Design the bent neck of a robot's welding torch. It carries 350 A, the shielding gas and a 4.5 mm wire liner from the torch body to the tip holder. At the top it is joined for good into a brass socket, 16.1 mm wide and 12 deep. At the bottom it takes a tip holder with an M12 thread, 12 long, whose contact tip ends 58 mm beyond the neck. The tip should lean about 30 degrees, 80 to 95 mm off the socket's axis and roughly 250 below the neck's top, so that it gets into corners. The wire must run round the bend without kinking. Trainees knock it: up to 44 N sideways at the tip before the mount gives way. It runs hot, beside the arc. 400 a year.

Copper tube is conductor, gas pipe and structure in one. I take 16 mm with a 3 mm wall. Its 122 mm² carries 350 A at 2.9 A/mm², and the 10 mm bore leaves the gas 63 mm² round the liner.

Below the socket, 242 mm above the tip, a 44 N knock bends the tube by 10.6 N m. Its section modulus is 341 mm³, so it sees 31 MPa. That is close to the yield of copper softened by brazing, so a hard knock is still to be tested.

The shape is a 91 mm straight, a 32 degree bend and an 84 mm straight. The bend's radius is 80 mm, five diameters, which is easy on the thick tube and on the wire. With the holder fitted, the tip ends 87 mm off the axis and 254 mm below the top.

The mouth is tapped M12 over 15 mm, deeper than the holder's thread, so the holder seats on the end face. There 88 mm² of copper remains, at 4 A/mm².

CAD program (CadQuery, mm):

```python
"""Torch neck. The origin is the robot's wrist centre, on the socket's axis and 310 mm above the neck's top; z points up."""

import math

import cadquery as cq

NECK_D = 16
NECK_WALL = 3
NECK_TOP = -310
NECK_BEND_AT = -401
NECK_R = 80
NECK_ANGLE = 32
NECK_END = 84

SIN = math.sin(math.radians(NECK_ANGLE))
COS = math.cos(math.radians(NECK_ANGLE))

# (y, z) of the bend's end and of the mouth
NECK_BEND_END = (-NECK_R * (1 - COS), NECK_BEND_AT - NECK_R * SIN)
NECK_MOUTH = (NECK_BEND_END[0] - NECK_END * SIN, NECK_BEND_END[1] - NECK_END * COS)


def along_neck(bore, outer, top):
    """A tube from z = top round the neck's bend to its mouth."""
    path = (
        cq.Workplane("YZ")
        .moveTo(0, top)
        .lineTo(0, NECK_BEND_AT)
        .tangentArcPoint(NECK_BEND_END, relative=False)
        .lineTo(*NECK_MOUTH)
    )
    return (
        cq.Workplane("XY", origin=(0, 0, top))
        .circle(outer / 2)
        .circle(bore / 2)
        .sweep(path)
    )


result = (
    along_neck(NECK_D - 2 * NECK_WALL, NECK_D, NECK_TOP)
    .faces("<Z")
    .workplane(centerOption="CenterOfMass")
    .hole(12, 15)
)
```
